- Holds one urgent sample tube, 16 x 100 mm, under an analyzer's nozzle. A hand draws it 50 mm forward to load it.
- Datum: the tube's axis at home, on top of the track; y toward the operator.
- The track is flat, with a slot 8.2 wide, its corners rounded to 3.2, from y = -1.5 to 79. Its lips are 4 mm thick.
- A steel keeper, 3 thick and 16 wide, runs under the lips and is screwed up into this part with two M3 screws, at y = 13 and 24. A magnet holds the keeper at home with about 5 N.
- The tube's bottom stands 4 mm above the track.
- The nozzle, 2 mm thick, comes down on the axis into the tube's 14 mm bore.
- Moving racks pass 25 mm behind the axis.
- Urine and disinfectant, no grease. 500 a year.

The port has to slide dry, stand up to urine and hold the tube upright. I mill it from black acetal, from both ends and the front.

A column 24 mm square has a bore of 17 mm, 42 deep, which leaves walls of 3.5 mm. In it the tube can lean by about 1/42 x 100 = 2.4 mm at the mouth, and of the 6 mm that the nozzle has all round in an upright tube, about 3.6 mm is left. A slot 6 mm wide runs down the column's front.

The foot is 40 x 49 mm and 12 high, and ends 7 mm short of the racks. Below it a keel, 8 mm wide and 30 long, runs in the track and meets its front end after 50 mm. It is 4.2 mm deep, so the keeper clears the 4 mm lips by 0.2.

The keel sits forward of the tube. That lets both M3 threads go 8 mm deep and still miss the bore by 3 mm.

The model, in CadQuery:

```python
"""Urgent port.

Drawn where it stands in the machine: the brief's datum is at (0, -138, 84) here, and y runs away from the operator.
"""

import cadquery as cq

PORT_Y = -138
PORT_TOP = 130
PORT_FOOT = 12
PORT_BASE_Z = 84
KEEL_W = 8
KEEL_L = 30
KEEL_Z = 80
PORT_SLOT = (6, PORT_BASE_Z + PORT_FOOT + 7)  # down the front of its column: width, and the centre of its round end
TUBE_D = 16
TUBE_Z = PORT_BASE_Z + 4
KEEL_Y, KEEPER_T = PORT_Y - 14, 3
SCREW_D, SCREW_L = 3, 8  # countersunk screw M3x8

KEEPER_Z = KEEL_Z - 0.2

foot = (
    cq.Workplane("XY", origin=(0, PORT_Y - 6.5, PORT_BASE_Z))
    .rect(40, 49)
    .extrude(PORT_FOOT)
    .edges("|Z")
    .fillet(3)
)
column = (
    cq.Workplane("XY", origin=(0, PORT_Y, PORT_BASE_Z))
    .rect(24, 24)
    .extrude(PORT_TOP - PORT_BASE_Z)
    .edges("|Z")
    .fillet(3)
)
keel = (
    cq.Workplane("XY", origin=(0, KEEL_Y, KEEPER_Z))
    .rect(KEEL_W, KEEL_L)
    .extrude(PORT_BASE_Z - KEEPER_Z)
    .edges("|Z")
    .fillet(3.5)
)

tube_bore = (
    cq.Workplane("XY", origin=(0, PORT_Y, TUBE_Z))
    .circle((TUBE_D + 1) / 2)
    .extrude(PORT_TOP - TUBE_Z)
)
slot = (
    cq.Workplane("XZ", origin=(0, PORT_Y - 12, PORT_TOP))
    .slot2D(2 * (PORT_TOP - PORT_SLOT[1]) + PORT_SLOT[0], PORT_SLOT[0], 90)
    .extrude(6, both=True)
)
keeper_holes = (
    cq.Workplane("XY", origin=(0, KEEL_Y, KEEPER_Z - KEEPER_T))
    .pushPoints([(0, -10), (0, 1)])
    .circle(SCREW_D / 2)
    .extrude(SCREW_L + KEEPER_T)
)

result = foot.union(column).union(keel).cut(tube_bore).cut(slot).cut(keeper_holes)
```
